This plate closes the top of a one-unit CubeSat frame and carries its earth; its corners fill the 1.5 mm gap between four rails and the 8.5 mm square feet above, under 220 N at launch. From its centre and outer face, with x and y as seen from inside, it locates 4.44 mm rail spigots at (±45.75, ±45.75) and takes M2 rail screws at (±46.3, ±33.3), M3 screws into board pillars ending 2.2 deep at (±40, 42.865), (37.465, −42.865) and (−36.195, −42.865), M2.5 top-panel screws at (±25, ±45.3), and M2 wing-hinge screws (8 N a side, then a 53 mJ landing blow) in the x = ±50 faces at y = ±21.3 and ±25.7, 4.3 below the outer face. Rail and pillar screws stay flush, corners stay behind the guides at ±50, rails stand in the corners as angles with a 2.5 inside radius, 4.4 thick along the y = ±50 faces beyond x = ±35 and 7 thick along the x = ±50 faces beyond y = ±30, a harness passes the middle, and ten are needed yearly.

The corners must be 1.5 mm thick, yet the hinge and panel screws need more depth. So I mill a 1.5 mm plate with 5.5 mm high ribs along the middles of its edges, between the rails. The side ribs are 5 mm thick, which gives the M2 hinge screws 5 mm of thread.

An M3 countersink here is 1.6 mm deep and would break through 1.5 mm. A 0.7 mm pad at each pillar makes 2.2 mm and meets the pillar's end. Each pad joins its rib in two inside corners, which no end mill can cut sharp. So these eight corners have a 1.6 mm radius, which still ends 0.4 mm short of the rails.

The corners are cut to a 99.8 mm square, 0.1 behind the guides; only the ribbed middles reach 100. Four 4.5 mm holes take the spigots, and an 84 × 74 mm window passes the harness and saves mass.

Even if one corner carried all 220 N, the 46 mm² where rail and foot overlap would see 5 MPa, so 6061 is ample. A conversion coat keeps the surface conducting. At ten a year, milling needs no tooling.

The model, in FreeCAD:

```python
"""Top plate."""

import math
import FreeCAD as App
import Part
from FreeCAD import Vector

HALF = 50
LENGTH = 113.5
RAIL = 8.5
RAIL_R = 1
LOW_FOOT, TOP_FOOT, PLATE_T = 10, 8.5, 1.5
AXIS = HALF - RAIL / 2
RAIL_Z0, RAIL_Z1 = LOW_FOOT + PLATE_T, LENGTH - TOP_FOOT - PLATE_T
LOW_LUG, TOP_LUG = 6.5, 5.5
SPIGOT_HOLE = 4.5
FRAME_SCREW, PLATE_RELIEF = (46.3, 33.3), 0.1  # the bright plates stay this far behind the rails' sliding faces
TOP_WINDOW = (84, 74)
RIB_FRONT = 33
RIB_SIDE = 29.5
TOP_RIB_IN = (45, 42.5)
PCB = 1.6
RODS = [(-40, -42.865), (40, -42.865), (37.465, 42.865), (-36.195, 42.865)]
ROD_BOSS = 5
STACK_SUNK = 0.15
SHORT = 8.5
MIDDLE = 15.2
LONG = 19
CARDS = ["Radio board", "Power board", "Battery board", "Computer board", "Camera board", "Attitude board"]
GAP_UNDER = dict(zip(CARDS, [SHORT, SHORT, SHORT, MIDDLE, LONG, SHORT]))
CARD_Z = {name: RAIL_Z0 + LOW_LUG + sum(GAP_UNDER[c] for c in CARDS[:k + 1]) + k * PCB for k, name in enumerate(CARDS)}
NUT_H = 6
SHIM_T = 1
ROD_PAD = RAIL_Z1 - CARD_Z[CARDS[-1]] - PCB - SHIM_T - NUT_H
TOP_SCREW = (25, 45.3)
FOOT_SCREWS = (21.3, 25.7)
FOOT_SCREW_Z = 100.7
SINK = {1.6: 3.6, 2: 4.4, 3: 6.3}
SUNK_HOLE = {1.6: 1.8, 2: 2.4, 3: 3.4}
SIGNS = (1, -1)


def four(x, y):
    return [(sx * x, sy * y) for sy in SIGNS for sx in SIGNS]


def upright(shape, z):
    """The upright edges of a prism, by the height z of their middles."""
    return [e for e in shape.Edges if abs(e.CenterOfMass.z - z) < 0.01]


def span(x0, x1, y0, y1, z, height, radius=0):
    """A block between its edges, standing on z."""
    block = Part.makeBox(abs(x1 - x0), abs(y1 - y0), height, Vector(min(x0, x1), min(y0, y1), z))
    if radius:
        block = block.makeFillet(radius, upright(block, z + height / 2))
    return block


def bore(shape, points, into, d, depth, sink=0):
    """Holes from points on a face, with a 90 degree countersink of diameter sink."""
    into = Vector(*into)
    shape = shape.cut([Part.makeCylinder(d / 2, depth, Vector(*p), into) for p in points])
    if sink:
        shape = shape.cut([Part.makeCone(sink / 2, d / 2, (sink - d) / 2, Vector(*p), into) for p in points])
    return shape


def end_plate(window):
    """z = 0 is the outer face; the rails stand on z = PLATE_T. Only the middles of its edges reach out to the panels."""
    edge = HALF - PLATE_RELIEF
    plate = span(-edge, edge, -edge, edge, 0, PLATE_T, RAIL_R)
    plate = plate.multiFuse([
        span(-HALF, HALF, -RIB_SIDE, RIB_SIDE, 0, PLATE_T),
        span(-RIB_FRONT, RIB_FRONT, -HALF, HALF, 0, PLATE_T),
    ]).removeSplitter()
    w, h = window
    plate = plate.cut(span(-w / 2, w / 2, -h / 2, h / 2, 0, PLATE_T, 8))
    plate = bore(plate, [(x, y, 0) for x, y in four(AXIS, AXIS)], (0, 0, 1), SPIGOT_HOLE, PLATE_T)
    return bore(plate, [(x, y, 0) for x, y in four(*FRAME_SCREW)], (0, 0, 1), SUNK_HOLE[2], PLATE_T, SINK[2])


def rod_bosses(rods, z, height):
    """A boss from each stack rod to the nearest rib."""
    r = ROD_BOSS / 2
    bosses = []
    for x, y in rods:
        root = math.copysign(RIB_FRONT - ROD_BOSS / 2, x)
        x0, x1 = sorted((x, root))
        a, b = Vector(x0, y - r, z), Vector(x1, y - r, z)
        c, d = Vector(x1, y + r, z), Vector(x0, y + r, z)
        outline = Part.Wire([
            Part.LineSegment(a, b).toShape(),
            Part.Arc(b, Vector(x1 + r, y, z), c).toShape(),
            Part.LineSegment(c, d).toShape(),
            Part.Arc(d, Vector(x0 - r, y, z), a).toShape(),
        ])
        bosses.append(Part.Face(outline).extrude(Vector(0, 0, height)))
    return bosses


HINGE_SCREWS = [s * x for s in SIGNS for x in FOOT_SCREWS]
TOP_PLATE_RODS = [(x, -y) for x, y in RODS]  # the plate is fitted ribs down
STACK_SINK = SINK[3] + 2 * STACK_SUNK

plate = end_plate(TOP_WINDOW)

ribs = []
for s in SIGNS:
    ribs.append(span(s * TOP_RIB_IN[0], s * HALF, -RIB_SIDE, RIB_SIDE, PLATE_T, TOP_LUG))
    ribs.append(span(-RIB_FRONT, RIB_FRONT, s * TOP_RIB_IN[1], s * HALF, PLATE_T, TOP_LUG))
plate = plate.multiFuse(ribs).removeSplitter()

pads = []
for s in SIGNS:
    pad = span(-RIB_FRONT, RIB_FRONT, s * TOP_RIB_IN[1], s * HALF, PLATE_T, ROD_PAD)
    rods = [(x, y) for x, y in TOP_PLATE_RODS if s * y > 0]
    pad = pad.multiFuse(rod_bosses(rods, PLATE_T, ROD_PAD)).removeSplitter()
    # The inside corners between pads and ribs, rounded for the end mill; the rails begin 2 beyond the ribs' ends
    corners = [e for e in upright(pad, PLATE_T + ROD_PAD / 2)
               if abs(e.CenterOfMass.x) < RIB_FRONT + 0.01
               and TOP_RIB_IN[1] - 0.01 < abs(e.CenterOfMass.y) < HALF - 0.01]
    pads.append(pad.makeFillet(1.6, corners))
plate = plate.multiFuse(pads).removeSplitter()

plate = bore(plate, [(x, y, 0) for x, y in TOP_PLATE_RODS], (0, 0, 1), SUNK_HOLE[3], PLATE_T + ROD_PAD, STACK_SINK)
plate = bore(plate, [(x, y, 0) for x, y in four(*TOP_SCREW)], (0, 0, 1), 2.5, PLATE_T + TOP_LUG)
for s in SIGNS:
    plate = bore(plate, [(s * HALF, y, RAIL_Z1 + PLATE_T - FOOT_SCREW_Z) for y in HINGE_SCREWS], (-s, 0, 0), 2, HALF - TOP_RIB_IN[0])

result = plate.removeSplitter()
Part.show(result)
```
